The base of a table-top robot arm bolts to the bench and carries the first turning axis. Heights are from the table, angles from the base's zero mark.
- Table: four M6 screws with 10 mm heads, driven from above, on a 110 mm circle from 0°; two 5 mm dowels on it at 45° and 225°.
- Top: a drive flange, 83.92 mm across, sits at 80 mm. Twelve M3 screws on 77 mm, from 25°, reach 7 mm in; a 3 mm dowel is on 65 mm at 32.5°. Eight M6 screw heads hang 6 mm below the flange, within a 42 mm circle. A 91 mm housing turns from 82.4 mm up.
- Inside: cable room 70 mm wide and 60 mm high; plugs of 10 × 11 mm come down from the drive. An M3 earth screw.
- Side: M20 socket with a 25 mm collar, at 135°, 34 mm up.
- Underneath: a 99.4 × 1.5 mm cover, four M3 screws on 91 mm from 22.5°, heads 3 mm high.
- Tilting load 112 N m; IP54; within a 150 mm circle; 1,000 a year.

Nearly every surface is round about one axis, so I turn the foot from 6061-T6 bar and mill only pockets, holes and the socket's seat. It is powder coated on the outside only. The inside is masked, because the earth terminal needs bare metal; so are the drive's seat, where a coat would fill the flange's 0.08 mm play, the underside and all holes.

The rim is 130 mm across, which leaves 6.7 mm outside the 6.6 mm bolt holes. A cone narrows it to the 91 mm of the housing above. Four V-shaped pockets, open upward and outward, let a driver reach the table screws; their tips stay 6.4 mm from the 82 mm bore. If one screw took the whole 112 N m over 120 mm, it would carry 0.93 kN, which is light for M6.

The top ring is 12 mm thick under the drive. The M3 holes are drilled 9.3 mm deep and stay blind. A 54 mm window passes the plugs and clears the drive's M6 heads by 6 mm all round.

The socket's flat lies 52 mm from the axis, deep enough in the cone for the whole collar to bear. The cover sits in a 5 mm recess, so its screw heads clear the table by 0.5 mm.

The part in CadQuery (millimetres):

```python
"""Foot."""

import math
import cadquery as cq

SHOULDER_HEIGHT = 140
PILOT_ANGLE = 0
TIGHT = 0.02                            # under size: holes that hold a dowel
LEAD = 0.5                              # lead-in chamfer
DRILL_POINT = 140
PITCH = {2: 0.4, 2.5: 0.45, 3: 0.5, 4: 0.7, 5: 0.8, 6: 1, 12: 1, 20: 1.5}
TAP_DRILL = {size: round(size - pitch, 2) for size, pitch in PITCH.items()}
CLEAR = {2: 2.4, 2.5: 2.9, 3: 3.4, 4: 4.5, 5: 5.5, 6: 6.6}
MARK = (2, 0.8, 2.5)
SEAT_DEPTH = 2
LINK_ENGAGE = 7
DOWEL_D, DOWEL_L, DOWEL_ANGLE = 3, 8, 22.5

JOINT_D, BRANCH_Z = 91, 58
FLANGE_D, LINK_SCREWS, ROOT_CIRCLE = 84, 12, 65
LINK_CIRCLE, LINK_ANGLE = FLANGE_D - 7, 180 / LINK_SCREWS
WINDOW = ROOT_CIRCLE - 11

FOOT_D, FOOT_RIM, FOOT_CONE, FOOT_ROUND = 130, 16.5, 67.5, 15
FOOT_H = SHOULDER_HEIGHT - BRANCH_Z
BOLT_CIRCLE, BOLT, BOLTS = 110, 6, 4
POCKET_Z, POCKET_TIP, POCKET_ROUND, POCKET_ANGLE = 21, 44.5, 7, 45
FOOT_BORE, FOOT_ROOF, FOOT_SEAT_ANGLE = 82, 68, 10
TABLE_DOWEL, TABLE_DOWEL_DEPTH, TABLE_DOWEL_ANGLE = 5, 8, 45
COVER_D = 100
COVER_SINK = 5
COVER_CIRCLE, COVER_ANGLE, COVER_ENGAGE = 91, 22.5, 6.5
INLET_ANGLE, INLET_Z, INLET_FACE, INLET_SPOT, INLET_THREAD = 135, 34, 52, 28, 20
EARTH_R = 33
EARTH_ANGLE = -67.5


def sin(degrees):
    return math.sin(math.radians(degrees))


def cos(degrees):
    return math.cos(math.radians(degrees))


def tan(degrees):
    return math.tan(math.radians(degrees))


def circle_of(diameter, count, start=0):
    """The (x, y) of a bolt circle."""
    return [(diameter / 2 * cos(start + 360 * k / count), diameter / 2 * sin(start + 360 * k / count)) for k in range(count)]


def turned(profile):
    """A profile of (r, z) revolved about Z."""
    return cq.Workplane("XZ").polyline(profile).close().revolve(360, (0, 0, 0), (0, 1, 0))


def rims(*places):
    """Picks the circular edges about Z at these (r, z)."""
    return lambda e: e.geomType() == "CIRCLE" and any(
        abs(e.radius() - r) < 1e-3 and abs(e.Center().z - z) < 1e-3 for r, z in places)


def point_length(d):
    return d / 2 / tan(DRILL_POINT / 2)


def tap_depth(size, engage):
    return round(engage + 1.6 * PITCH[size], 1)


def tap_drill_depth(size, engage):
    return round(tap_depth(size, engage) + 2 * PITCH[size], 1)


def tapped_hole(size, engage):
    """A blind thread for a screw that reaches so far in."""
    core, thread, drilled = TAP_DRILL[size], tap_depth(size, engage), tap_drill_depth(size, engage)
    return turned([(0, 0), (0, -drilled - point_length(core)), (core / 2, -drilled), (core / 2, -thread), (size / 2, -thread), (size / 2, 0)])


def dowel_hole(d, depth):
    """A blind reamed hole, drilled a millimetre deeper."""
    core = round(d - 0.2, 1)
    return turned([(0, 0), (0, -depth - 1 - point_length(core)), (core / 2, -depth - 1), (core / 2, -depth), (d / 2, -depth), (d / 2, 0)])


def placed(hole, points, z, from_below=False):
    """The hole at each point of the plane at height z."""
    if from_below:
        hole = hole.rotate((0, 0, 0), (1, 0, 0), 180)
    return cq.Workplane("XY", origin=(0, 0, z)).pushPoints(points).eachpoint(lambda loc: hole.val().moved(loc), True)


body = turned([
    (COVER_D / 2, 0), (FOOT_D / 2, 0), (FOOT_D / 2, FOOT_RIM), (JOINT_D / 2, FOOT_CONE),
    (JOINT_D / 2, FOOT_H), (FLANGE_D / 2, FOOT_H), (FLANGE_D / 2, FOOT_H - SEAT_DEPTH), (WINDOW / 2, FOOT_H - SEAT_DEPTH),
    (WINDOW / 2, FOOT_ROOF), (FOOT_BORE / 2, FOOT_ROOF), (FOOT_BORE / 2, COVER_SINK), (COVER_D / 2, COVER_SINK)])
body = body.edges().filter(rims((FOOT_D / 2, FOOT_RIM), (JOINT_D / 2, FOOT_CONE))).fillet(FOOT_ROUND)
body = body.edges().filter(rims((FOOT_BORE / 2, FOOT_ROOF))).fillet(2)
body = body.edges().filter(rims(
    (COVER_D / 2, 0), (FOOT_D / 2, 0), (WINDOW / 2, FOOT_H - SEAT_DEPTH),
    (WINDOW / 2, FOOT_ROOF), (FOOT_BORE / 2, COVER_SINK))).chamfer(LEAD)
body = body.edges().filter(rims((FLANGE_D / 2, FOOT_H))).chamfer(0.3)

# pockets and holes for the table bolts
flank = FOOT_D / 2 - POCKET_TIP
pocket = (
    cq.Workplane("XY", origin=(0, 0, POCKET_Z))
    .polyline([(POCKET_TIP, 0), (FOOT_D / 2, -flank * tan(POCKET_ANGLE)), (FOOT_D / 2, flank * tan(POCKET_ANGLE))])
    .close()
    .extrude(FOOT_H)
    .edges("<X")
    .fillet(POCKET_ROUND)
)
for k in range(BOLTS):
    body = body.cut(pocket.rotate((0, 0, 0), (0, 0, 1), 360 * k / BOLTS))
body = body.cut(cq.Workplane("XY").pushPoints(circle_of(BOLT_CIRCLE, BOLTS)).circle(CLEAR[BOLT] / 2).extrude(POCKET_Z))

# screw ring and dowel hole in the floor of the recess that takes a drive unit
seat_z = FOOT_H - SEAT_DEPTH
body = body.cut(placed(tapped_hole(3, LINK_ENGAGE), circle_of(LINK_CIRCLE, LINK_SCREWS, LINK_ANGLE + FOOT_SEAT_ANGLE), seat_z))
body = body.cut(placed(dowel_hole(DOWEL_D - TIGHT, DOWEL_L / 2), circle_of(ROOT_CIRCLE, 1, DOWEL_ANGLE + FOOT_SEAT_ANGLE), seat_z))

# a small notch in the rim
body = body.cut(
    cq.Workplane("XY", origin=(0, 0, FOOT_H))
    .center(JOINT_D / 2 + MARK[0] / 2 - MARK[1], 0)
    .circle(MARK[0] / 2)
    .extrude(-MARK[2])
)

# dowel holes for the table, cover screws, earth screw and inlet
body = body.cut(placed(dowel_hole(TABLE_DOWEL, TABLE_DOWEL_DEPTH), circle_of(BOLT_CIRCLE, 2, TABLE_DOWEL_ANGLE), 0, from_below=True))
body = body.cut(placed(tapped_hole(3, COVER_ENGAGE), circle_of(COVER_CIRCLE, 4, COVER_ANGLE), COVER_SINK, from_below=True))
body = body.cut(
    cq.Workplane("XY", origin=(0, 0, FOOT_H))
    .pushPoints(circle_of(2 * EARTH_R, 1, EARTH_ANGLE))
    .circle(3 / 2)
    .extrude(FOOT_ROOF - FOOT_H)
)
inlet = cq.Plane(
    origin=(INLET_FACE * cos(INLET_ANGLE), INLET_FACE * sin(INLET_ANGLE), INLET_Z),
    xDir=(0, 0, -1),
    normal=(cos(INLET_ANGLE), sin(INLET_ANGLE), 0),
)
body = body.cut(cq.Workplane(inlet).circle(INLET_SPOT / 2).extrude(FOOT_D / 2))
body = body.cut(cq.Workplane(inlet).circle(INLET_THREAD / 2).extrude(-INLET_FACE / 2))

result = body
```
